- Carries all the sockets at the back of a robot's base.
- Datum: centre of the connector box's flat face, 135 x 98 mm, with an opening of 108 x 70. M4 threads at (±60, ±40).
- One motor socket: body 58 x 26 through the panel, flange 78 x 33, four M3 screws at ±35 and ±12 from its centre.
- Three round sockets with M16 x 1.5 threads and hexagons 18 mm across flats.
- One air fitting, M12 x 1.5.
- One M4 earth screw on the inside.
- Nothing behind the panel may foul the box's rim.
- Plugs are pulled and knocked during every move between sites.
- Indoors; 300 a year.

A flat plate does this, so I laser-cut it from 5052 aluminium, tap it in a jig and paint it. The threads are masked, and so is a 12 mm circle round the earth thread on the inside, as the earth lug must bear on bare metal. It is 132 x 92 mm, just inside the box's face, with 7 mm corners.

The thickness comes from the round sockets, which screw straight into the panel: 4 mm gives an M16 x 1.5 thread nearly three turns, without nuts to reach behind.

The motor socket is the largest and sits low, at (-12, -17), in a cut-out of 59 x 27 that leaves 0.5 mm all round. The three round sockets stand in a row above it at y = 19, 26 mm apart, which leaves at least 5 mm between their hexagons' corners. The air fitting ends that row at x = 40, and the earth thread lies below it. All of them stay within the 108 x 70 opening. The four fixing holes are 4.5 mm.

The part in CadQuery (millimetres):

```python
"""Connector panel."""

import cadquery as cq

CLEAR = {3: 3.4, 4: 4.5, 5: 5.5, 6: 6.6, 8: 9, 10: 11}
PANEL_W = 132
PANEL_H = 92
PANEL_T = 4
PANEL_SCREWS = [(y, z) for y in (-60, 60) for z in (-40, 40)]
MOTOR_SOCKET_AT, MOTOR_SOCKET_SCREWS = (-12, -17), [(u, v) for u in (-35, 35) for v in (-12, 12)]
ROUND_SOCKETS = {"data": (-38, 19), "skin": (-12, 19), "tool": (14, 19)}
AIR_AT, EARTH_AT = (40, 19), (42, -17)


def oblong(w, h, r, t, at=(0, 0)):
    return cq.Workplane("XY").center(*at).rect(w, h).extrude(t).edges("|Z").fillet(r)


def connector_panel():
    screws = [(MOTOR_SOCKET_AT[0] + u, MOTOR_SOCKET_AT[1] + v) for u, v in MOTOR_SOCKET_SCREWS]
    return (
        oblong(PANEL_W, PANEL_H, 7, PANEL_T)
        .cut(oblong(59, 27, 2, PANEL_T, MOTOR_SOCKET_AT))
        .faces(">Z")
        .workplane(origin=(0, 0, 0))
        .pushPoints(PANEL_SCREWS)
        .hole(CLEAR[4])
        .pushPoints(screws)
        .hole(3)
        .pushPoints(list(ROUND_SOCKETS.values()))
        .hole(16)
        .pushPoints([AIR_AT])
        .hole(12)
        .pushPoints([EARTH_AT])
        .hole(4)
    )


result = connector_panel()
```
